This is the visible drum-shaped base of a battery-driven desk pendulum. Datum: centre of its lower rim, z up.

- The deck's top is at z = 26. A magnet in the bob passes close above it, driven by a coil below (Ø30, centred, top at z = 23.8).
- A plate, Ø90.8 x 1.5, closes the rim flush. Its 2.2 mm tapping screws come up at (±13, ±37.5) and reach from z = 17.5 to 22.5.
- Two uprights, 180° apart, plug in by hand, one way round only; a firm pull frees them.
- Tenon: 29 wide, 11.5 long, 3.2 thick at the deck and 3.0 at its tip, outer face at x = 32.5. Its inner face has a groove 0.6 deep, 7.8 to 9.6 below the deck, with a 45° lower flank. A notch at y = +7 is 1.5 wide at the deck and 2.6 at the tip.
- At most 110 across; 100,000 a year.

The shell must hide the coil, stay non-magnetic and hold two removable uprights. At this volume it is injection-moulded in ABS. The wall is 1.8 mm, which puts the deck's underside at 24.2, 0.4 above the coil. The drum narrows from 95 to 91 mm, so it leaves the mould easily.

Four bosses start at z = 17.5 and take each screw 5 mm deep. A 1 mm rib ties each one to the wall.

Each upright's socket is a slot with lips 9.5 mm deep. It is 3.3 mm wide at the deck, so the tenon enters freely, and 2.83 at the lips' ends, where it pinches the tenon by 0.2. Cross slits at both ends free the lips to spring. A 0.4 mm barb on the inner lip enters the groove, and its 45° underside lets a pull release it. A key at 7 mm off the middle meets the notch only when the upright is the right way round.

CAD program (FreeCAD, mm):

```python
"""Base shell."""

import FreeCAD as App
import Part
from FreeCAD import Vector
from math import atan2, degrees, hypot, radians, tan

SLIP = 0.1
PLAY = 0.2
BASE_D, DECK_D, BASE_H, DECK_EDGE_R = 95, 91, 26, 1.2
WALL, DRAFT = 1.8, 1
PILOT_D = 1.75
BOSS_D = 4.6
BOSS_X, BOSS_Y, BOSS_Z, RIB = 13, 37.5, 17.5, 1
UPRIGHT_X = 32.5
ROOT_T = 3.2
TENON_W, SLIT, LIP_T = 29, 1, 1.2
LIP_H = 9.5
BARB = 0.4
BARB_LAND = 0.3
BARB_H = 1.8
PINCH = 0.2
KEY_Y = 7
KEY_W = 1.5
KEY_H = 1.3
LEAN = tan(radians(DRAFT))
THROAT = ROOT_T - LEAN * LIP_H - PINCH
THROAT_DRAFT = degrees(atan2((ROOT_T + SLIP - THROAT) / 2, LIP_H))
BOSSES = [(i * BOSS_X, j * BOSS_Y) for i in (-1, 1) for j in (-1, 1)]


def rounded_cone(r1, r2, height, fillet):
    """A cone standing on XY with its top edge rounded."""
    cone = Part.makeCone(r1, r2, height)
    top = max(cone.Edges, key=lambda edge: edge.CenterOfMass.z)
    return cone.makeFillet(fillet, [top])


def closed_wire(points, z):
    """A closed polygon through the XY points at height z."""
    return Part.makePolygon([Vector(x, y, z) for x, y in points + points[:1]])


def rectangle(length, width, z):
    """A rectangle centred on the Z axis at height z."""
    x, y = length / 2, width / 2
    return closed_wire([(-x, -y), (x, -y), (x, y), (-x, y)], z)


def flared_box(length, width, height, draft):
    """A box standing on XY, its sides leaning outwards by the draft angle."""
    grow = 2 * height * tan(radians(draft))
    return Part.makeLoft(
        [rectangle(length, width, 0), rectangle(length + grow, width + grow, height)],
        True,
        True,
    )


def throat_outline(grow):
    """The throat with a cross slit at each end, every side moved out by grow."""
    x0 = THROAT / 2 + grow
    x1 = x0 + LIP_T
    y0 = (TENON_W + PLAY) / 2 - SLIT - grow
    y1 = (TENON_W + PLAY) / 2 + grow
    return [
        (x1, y0), (x1, y1), (-x1, y1), (-x1, y0), (-x0, y0), (-x0, -y0),
        (-x1, -y0), (-x1, -y1), (x1, -y1), (x1, -y0), (x0, -y0), (x0, y0),
    ]


slope = (BASE_D - DECK_D) / 2 / BASE_H
ceiling, slot_x = BASE_H - WALL, UPRIGHT_X - ROOT_T / 2
lip_z = BASE_H - LIP_H

shell = rounded_cone(BASE_D / 2, DECK_D / 2, BASE_H, DECK_EDGE_R)
cavity = rounded_cone(BASE_D / 2 - WALL, BASE_D / 2 - WALL - slope * ceiling, ceiling, WALL / 3)
# Turn the seam of the cavity into a rib, so that it splits no face of the rounded corner
cavity.rotate(Vector(0, 0, 0), Vector(0, 0, 1), degrees(atan2(BOSS_Y, BOSS_X)))
shell = shell.cut(cavity)

# Screw bosses, each tied to the wall by a rib
boss_h = ceiling - BOSS_Z
boss = Part.makeCone(BOSS_D / 2, BOSS_D / 2 + LEAN * boss_h, boss_h)
pilot = Part.makeCone(PILOT_D / 2, (PILOT_D - LEAN * boss_h) / 2, boss_h)
for x, y in BOSSES:
    shell = shell.fuse(boss.translated(Vector(x, y, BOSS_Z)))
for x, y in BOSSES:
    rib_l = DECK_D / 2 - hypot(x, y) - WALL / 3
    rib = flared_box(rib_l, RIB, boss_h - 1, DRAFT / 2)
    rib.translate(Vector(hypot(x, y) + rib_l / 2, 0, BOSS_Z + 1))
    rib.rotate(Vector(0, 0, 0), Vector(0, 0, 1), degrees(atan2(y, x)))
    shell = shell.fuse(rib)
for x, y in BOSSES:
    shell = shell.cut(pilot.translated(Vector(x, y, BOSS_Z)))

# Tapered sockets for the uprights: a cross slit at each end frees the lips
socket = flared_box(THROAT + 2 * LIP_T, TENON_W + PLAY + 2 * LIP_T, ceiling - lip_z, THROAT_DRAFT)
throat = Part.makeLoft(
    [
        closed_wire(throat_outline(0), 0),
        closed_wire(throat_outline(LIP_H * tan(radians(THROAT_DRAFT))), LIP_H),
    ],
    True,
    True,
)
for x in (-slot_x, slot_x):
    shell = shell.fuse(socket.translated(Vector(x, 0, lip_z)))
for x in (-slot_x, slot_x):
    shell = shell.cut(throat.translated(Vector(x, 0, lip_z)))

# A barb on each inner lip catches the tenon; its underside slopes, so that a firm pull frees it
barb_l = TENON_W - 4 * SLIT
profile = [(-BARB, 0), (0, 0), (BARB, BARB), (BARB, BARB + BARB_LAND), (-BARB / 2, BARB_H), (-BARB, 0)]
barb = Part.Face(Part.makePolygon([Vector(x, -barb_l / 2, z) for x, z in profile]))
barb = barb.extrude(Vector(0, barb_l, 0))
barb.translate(Vector(slot_x - THROAT / 2, 0, lip_z))
shell = shell.fuse(barb).fuse(barb.rotated(Vector(0, 0, 0), Vector(0, 0, 1), 180))

# A key off the middle of each outer lip lets the tenon in one way round only
key_l = KEY_H + LIP_T / 2
key_x = slot_x + THROAT / 2 - KEY_H + key_l / 2
inset = LIP_H * tan(radians(DRAFT / 2))
key = Part.makeLoft(
    [rectangle(key_l, KEY_W, 0), rectangle(key_l - 2 * inset, KEY_W - 2 * inset, LIP_H)],
    True,
    True,
)
for x, y in [(key_x, KEY_Y), (-key_x, -KEY_Y)]:
    shell = shell.fuse(key.translated(Vector(x, y, lip_z)))

result = shell.removeSplitter()
Part.show(result)
```
